The spindle of a cam lock must turn exactly a quarter turn and no more. This part turns with the spindle and meets a fixed lug at both ends. Heights run down from the end face of the lock's bushing; angles are about the spindle's axis.
- Spindle end: 6 mm round with two flats 4.6 mm apart. Its shoulder is 0.3 mm down, and the part is clamped between that and the cam, whose face is 2.3 mm down.
- Fixed zinc lug: radius 6.5 to 8.9 mm, 45 degrees wide, 1.8 mm deep. In the locked position it is centred on the line parallel to the flats.
- Travel: 90 degrees, within 3, clockwise from above to open.
- Hand torque against the stop: 2 N m.
- 4,000 a year, in a vehicle from -30 to 70 °C.

The clamping gap sets the thickness: 2.3 less 0.3 leaves 2 mm, a stock sheet. The shape is flat, so it is laser cut from DC01, tumbled and zinc plated.

A hub of 6.2 mm radius turns inside the lug. Two ears reach out to 8.9 mm, the lug's full radius. Each is 45 degrees wide. The first touches one side of the lug when locked; the second starts 86.5 degrees beyond the other side, and the play in the hole and the bearing makes up the quarter turn.

At 2 N m and a mean radius of 7.7 mm an ear presses with 260 N. It meets the lug over 1.5 mm of height and 2.4 mm of width, which makes 72 MPa on the zinc.

The hole repeats the spindle's section with 0.2 mm of play on the round and 0.07 mm across the flats. It is 4.67 mm across the flats, within 0.05 mm and measured after plating, which careful laser cutting can hold; at least 0.02 mm of play is left, so it still slips on. The play lets the spindle rock in the hole, and the clamping can't be counted on to hold it against 2 N m. With 0.15 mm across the flats it would rock 2.3 degrees each way, and with the second ear 90 degrees beyond the lug it would turn 94.6 degrees from stop to stop, 1.6 more than allowed. With 0.07 mm it rocks 1.8 degrees each way at most, 3.6 in all.

Two other plays add to the turn. The spindle can move 0.1 mm to each side in the bushing's bore, which at the ears' outer edge makes 0.6 degrees at each stop, 1.3 in all. And the play on the round lets the washer slide along the flats, which adds up to 0.9 degrees. That is why the second ear starts at 86.5 degrees.

Clamped too near the lug, the washer would take those 0.9 degrees off the turn instead, and the play across the flats could take off 0.5 more, which would leave only 86.4. So in the locked position the washer is pushed away from the lug, as far as it slides, while it is clamped. The spindle then turns at least 86.5 + 1.3 + 0.9 - 0.5 = 88.2 degrees if the clamping holds, and 86.5 + 3.6 + 1.3 + 0.9 = 92.3 at most. This leaves 1.2 degrees below and 0.7 above for errors in the ears, the lug and the spindle's flats.

CAD program (CadQuery, mm):

```python
"""Stop washer, in the locked position.

z = 0 is its face on the cam, 2.3 mm below the bushing's end face, and z points up to the bushing.
The fixed lug is centred on +Y.
"""

from math import cos, radians, sin
import cadquery as cq

T = 2
FREE_TURN = 86.5  # play in the hole and the bearing makes up the quarter turn
STOP_R = (6.5, 8.9)
STOP_ARC = 45
TAIL_D = 6
TAIL_AF = 4.6


def polar(r, angle):
    return r * cos(radians(angle)), r * sin(radians(angle))


def double_d(d, af, height):
    flats = cq.Workplane("XY").rect(af, d + 1).extrude(height)
    return cq.Workplane("XY").circle(d / 2).extrude(height).intersect(flats)


def sector(r, start, height):
    return (
        cq.Workplane("XY")
        .lineTo(*polar(r, start))
        .threePointArc(polar(r, start + STOP_ARC / 2), polar(r, start + STOP_ARC))
        .close()
        .extrude(height)
    )


# Its two ears take the bushing's lug between them, with just under a quarter turn to spare
washer = cq.Workplane("XY").circle(STOP_R[0] - 0.3).extrude(T)
for start in (90 - 1.5 * STOP_ARC, 90 + STOP_ARC / 2 + FREE_TURN):
    washer = washer.union(sector(STOP_R[1], start, T))

# Across the flats the hole is held within 0.05 mm, measured after plating
result = washer.cut(double_d(TAIL_D + 0.2, TAIL_AF + 0.07, T))
```
